This is the floor of a spraying drone's centre body. Six arms, four legs and the electronics fasten to it. Datum: centre, +y to the nose, arms every 60° from +x.

- Arm saddles: M3 screws at 120 and 176 mm along each arm, 29.5 mm to either side.
- Posts (M3): radius 151 mm, midway between arms. Canopy brackets (M3): radius 163 mm at 30, 150, 210 and 330°.
- Leg sockets: four M4 each, 15 × 34 mm apart, about (±95.1, ±115).
- Power board above: six M3 at radius 62 mm, midway between arms. Hose cross below: M3 at (±15, 95).
- Grommets: 16 mm holes at (112, ±65), 18 mm at (±80, −42). Lamp lead at (0, −122).
- Canopy skirt: its inside lies 1.7 mm within corners at (200, ±28) and (169, ±59) beside each arm. A 3 mm foam strip seals the gap.
- Loads: 1.8 kN down at an arm's inner saddle and up to 2.0 kN up at its outer one; 215 N of tank hung from the legs.
- Wet with spray. 400 a year.

Everything here is a flat pattern of holes, so I laser-cut the plate from 3 mm 7075-T6 and anodise it against the spray.

The outline follows the canopy, set in 4 mm from its outside. After the 1.7 mm skirt that leaves 2.3 mm, which squeezes the 3 mm foam by 0.7 mm between the arms. Corners are rounded to 5 mm so that the strip can follow them.

Saddles, posts and brackets are screwed from below through 3.4 mm holes, and the leg sockets from above through 4.5 mm holes. That keeps the threads in the thicker neighbours. The board and the hose cross are light, so their eight M3 holes are tapped in the plate itself, with 3 mm of thread. They are drilled and tapped in a jig after cutting.

The grommet holes are plain circles of 16 and 18 mm. The lamp's lead passes a 9 mm hole.

CAD program (build123d, mm):

```python
"""Lower plate."""

from math import cos, radians, sin, tan
from build123d import *

ARMS = 6
ARM_PITCH = 360 / ARMS
ARM_Z = 551
M3_CLEAR, M4_CLEAR = 3.4, 4.5
CLAMP_RS = (120, 176)
CLAMP_SCREW_Y = 29.5
PLATE_T, DECK_GAP = 3, 46
LOWER_Z = ARM_Z - DECK_GAP / 2 - PLATE_T
POST_R = 151
BRACKET_R = 163
CABLE_HOLES = ((112, 65), (112, -65))
CABLE_HOLE_D = 16
LEAD_HOLES = ((80, -42), (-80, -42))
LEAD_HOLE_D = 18
LAMP_HOLE_D = 9  # shut by the lamp's own tape
BOARD_SCREW_R = 62
CROSS_Y = 95
CROSS_SCREW = 15
CANOPY_WALL = 1.7
RIM_GAP = 2.3
CANOPY_LOBE = ((200, 28), (169, 59))
CANOPY_SCREW_ANGLES = (30, 150, 210, 330)
SPLAY = 20
TRACK = 560
LEG_Y = 115
CUSHION_D = 34
SKID_Z = CUSHION_D / 2
SOCKET_SCREWS = (15, 34)
LAMP_Y = -122


def leg_x(z):
    """How far out a leg's axis is at that height."""
    return TRACK / 2 - (z - SKID_Z) * tan(radians(SPLAY))


def outline(points, plane=Plane.XY, inset=0, corner=0):
    """A sketch of one closed outline."""
    points = list(points)
    if sum(a[0] * b[1] - a[1] * b[0] for a, b in zip(points, points[1:] + points[:1])) < 0:
        points.reverse()
    with BuildSketch(plane) as sketch:
        Polygon(*points, align=None)
        if inset:
            offset(amount=-inset, kind=Kind.INTERSECTION)
        if corner:
            fillet(sketch.vertices(), corner)
    return sketch.sketch


def star(lobe):
    """The body's outline from the corners beside one arm."""
    corners = [*((u, -v) for u, v in reversed(lobe)), *lobe]
    return [tuple(Vector(u, v).rotate(Axis.Z, ARM_PITCH * k))[:2] for k in range(ARMS) for u, v in corners]


def ring_of(radius, count, start=0):
    return [(radius * cos(radians(start + 360 * k / count)), radius * sin(radians(start + 360 * k / count))) for k in range(count)]


def corners_of(length, width):
    return [(i * length / 2, j * width / 2) for i in (1, -1) for j in (1, -1)]


CLAMP_SCREWS = [tuple(Vector(r, s * CLAMP_SCREW_Y).rotate(Axis.Z, ARM_PITCH * k))[:2] for k in range(ARMS) for r in CLAMP_RS for s in (1, -1)]
POSTS = ring_of(POST_R, ARMS, ARM_PITCH / 2)
BRACKETS = [ring_of(BRACKET_R, 1, a)[0] for a in CANOPY_SCREW_ANGLES]
BOARD_SCREWS = ring_of(BOARD_SCREW_R, ARMS, ARM_PITCH / 2)
LEGS = [(side, end) for side in (1, -1) for end in (1, -1)]
LEG_SCREWS = [(side * leg_x(LOWER_Z) + x, end * LEG_Y + y) for side, end in LEGS for x, y in corners_of(*SOCKET_SCREWS)]
CROSS_SCREWS = [(s * CROSS_SCREW, CROSS_Y) for s in (1, -1)]


def floor_plan():
    return outline(star(CANOPY_LOBE), inset=CANOPY_WALL + RIM_GAP, corner=5)


with BuildPart() as plate:
    extrude(floor_plan(), PLATE_T)
    with Locations(*CLAMP_SCREWS, *POSTS, *BRACKETS):
        Hole(M3_CLEAR / 2)
    with Locations(*LEG_SCREWS):
        Hole(M4_CLEAR / 2)
    with Locations(*BOARD_SCREWS, *CROSS_SCREWS):
        Hole(3 / 2)
    with Locations(*CABLE_HOLES):
        Hole(CABLE_HOLE_D / 2)
    with Locations(*LEAD_HOLES):
        Hole(LEAD_HOLE_D / 2)
    with Locations((0, LAMP_Y)):
        Hole(LAMP_HOLE_D / 2)

result = plate.part
```
